Between a servo motor's rear bracket and its encoder cover we need a closed ring that makes room for the encoder. Bracket face: z = 0. Cover face: z = 11.5.

Both neighbours have a spigot 52.75 across and 2.7 long that enters this part. Each carries an O-ring of 1 mm cord in a groove with a 51.6 root, and the joints must reach IP67. The encoder inside is 47 across and shifts by 0.45.

Heads of four M3 cap screws, 5.5 across and 3 high, stand on the bracket at x, y = (16, 26.5), (-26.5, 16), (-16, -26.5), (26.5, -16). M2.5 screws pass through at (±27, 10.5) and (±10.5, -27) and clamp the stack.

Stay inside a 60 square and leave the corners beyond x, y = 20 free, but for an inside radius of 4.5, for M5 mounting screws at (±24.75, ±24.75). Service staff must be able to prise the cover off. It sits near a warm motor. We need 50,000 a year.

The ring only spaces, seals and takes screw clamping, so a moulding does it without machining. PBT-GF30 stays stiff when warm.

The bore is 53 mm, drafted 0.6° from both ends, with a lead-in for each O-ring. Over the 51.6 mm root the cord is squeezed by about 28% when centred. With the spigot pushed fully to one side it still keeps about 14%, so the bore can stay as moulded.

The M3 heads get recesses 3.5 mm deep with a 3.1 mm radius, open to the outside. About 1.3 mm of wall remains between them and the bore.

The lobes beside the channels would be thick lumps that sink. Each is cored with a 3.4 mm hole: from the rear over the screw heads, from the front in the other four. A 2 mm floor closes each core. Four shallow notches in the rear edge take a screwdriver to lift the cover.

The model, in CadQuery:

```python
"""Spacer."""

import math
import cadquery as cq

SIDE = 60
CHANNEL_AT, CHANNEL_R, EDGE_R = 20, 4.5, 1.5  # corner channels, room for the M5 mounting screws
SPACER_L = 11.5
LEAD_IN = 0.3
PLASTIC_DRAFT = 0.6
BLEND = 0.5  # inside corners of castings and mouldings
CLEAR = {2: 2.4, 2.5: 2.9, 3: 3.4, 5: 5.5}
TIE_X = 26.5
TIE_Y = 16
TIE_SPOTS = [(TIE_Y, TIE_X), (-TIE_X, TIE_Y), (-TIE_Y, -TIE_X), (TIE_X, -TIE_Y)]
COVER_SCREW_X = 27
COVER_SCREW_Y = 10.5
COVER_SPOTS = [(-COVER_SCREW_X, COVER_SCREW_Y), (COVER_SCREW_X, COVER_SCREW_Y),
               (COVER_SCREW_Y, -COVER_SCREW_X), (-COVER_SCREW_Y, -COVER_SCREW_X)]
REAR_BORE = 53
HEAD_ROOM_R, HEAD_ROOM_DEPTH = 3.1, 3.5
PRY_W, PRY_L, PRY_DEPTH, PRY_AT = 4.5, 3, 0.7, 14.5
LOBE_CORE_D, LOBE_FLOOR = 3.4, 2


def tan(degrees):
    return math.tan(math.radians(degrees))


def rounded_rectangle(width, height, radius):
    return cq.Sketch().rect(width, height).vertices().fillet(radius).reset()


def body_outline():
    """The square with its four corner channels."""
    inner = cq.selectors.BoxSelector((-CHANNEL_AT - 1, -CHANNEL_AT - 1, -1), (CHANNEL_AT + 1, CHANNEL_AT + 1, 1))
    return (
        cq.Sketch()
        .rect(SIDE, 2 * CHANNEL_AT)
        .rect(2 * CHANNEL_AT, SIDE)
        .clean()
        .reset()
        .vertices(inner)
        .fillet(CHANNEL_R)
        .reset()
        .vertices("<X or >X or <Y or >Y")
        .fillet(EDGE_R)
        .reset()
    )


def spacer_bore():
    """Drafted from both ends, with a lead-in for each O-ring."""
    flare = SPACER_L / 2 * tan(PLASTIC_DRAFT)
    r = (REAR_BORE - flare) / 2
    return (
        cq.Workplane("XZ")
        .polyline([(0, 0), (r + flare + LEAD_IN, 0), (r + flare, LEAD_IN), (r, SPACER_L / 2), (r + flare, SPACER_L - LEAD_IN),
                   (r + flare + LEAD_IN, SPACER_L), (0, SPACER_L)])
        .close()
        .revolve(360, (0, 0, 0), (0, 1, 0))
    )


def head_room():
    """Room for one tie screw's head."""
    return (
        cq.Workplane("XY", origin=(TIE_Y + HEAD_ROOM_R, TIE_X + HEAD_ROOM_R, 0))
        .placeSketch(rounded_rectangle(4 * HEAD_ROOM_R, 4 * HEAD_ROOM_R, HEAD_ROOM_R))
        .extrude(HEAD_ROOM_DEPTH, taper=1)
        .faces(">Z")
        .edges()
        .fillet(BLEND)
    )


def lobe_cores(spots, depth):
    """Drafted round cores, standing on z = 0."""
    return (
        cq.Workplane("XY")
        .pushPoints(spots)
        .circle(LOBE_CORE_D / 2)
        .extrude(depth, taper=1)
        .faces(">Z")
        .edges()
        .fillet(BLEND)
    )


spacer = cq.Workplane("XY").placeSketch(body_outline()).extrude(SPACER_L, taper=PLASTIC_DRAFT)
spacer = spacer.cut(spacer_bore())

# Notches to pry the cover off
notch = (
    cq.Workplane("XY", origin=(-PRY_AT, SIDE / 2, SPACER_L))
    .placeSketch(rounded_rectangle(PRY_W, 2 * PRY_DEPTH, 0.4))
    .extrude(-PRY_L, taper=1)
)
room = head_room()
for turn in range(4):
    spacer = spacer.cut(room.rotate((0, 0, 0), (0, 0, 1), 90 * turn))
    spacer = spacer.cut(notch.rotate((0, 0, 0), (0, 0, 1), 90 * turn))

# A core in each other lobe, from the front
spacer = spacer.cut(lobe_cores([(-x, y) for x, y in TIE_SPOTS], SPACER_L - LOBE_FLOOR))

# The lobes over the tie screws are cored from the rear
rear_cores = lobe_cores(TIE_SPOTS, SPACER_L - HEAD_ROOM_DEPTH - LOBE_FLOOR)
spacer = spacer.cut(rear_cores.mirror("XY").translate((0, 0, SPACER_L)))

cover_hole = cq.Solid.makeCone(CLEAR[2.5] / 2 - 0.07, CLEAR[2.5] / 2 + 0.05, SPACER_L)
spacer = spacer.cut(cq.Workplane("XY").pushPoints(COVER_SPOTS).eachpoint(cover_hole))

result = spacer
```
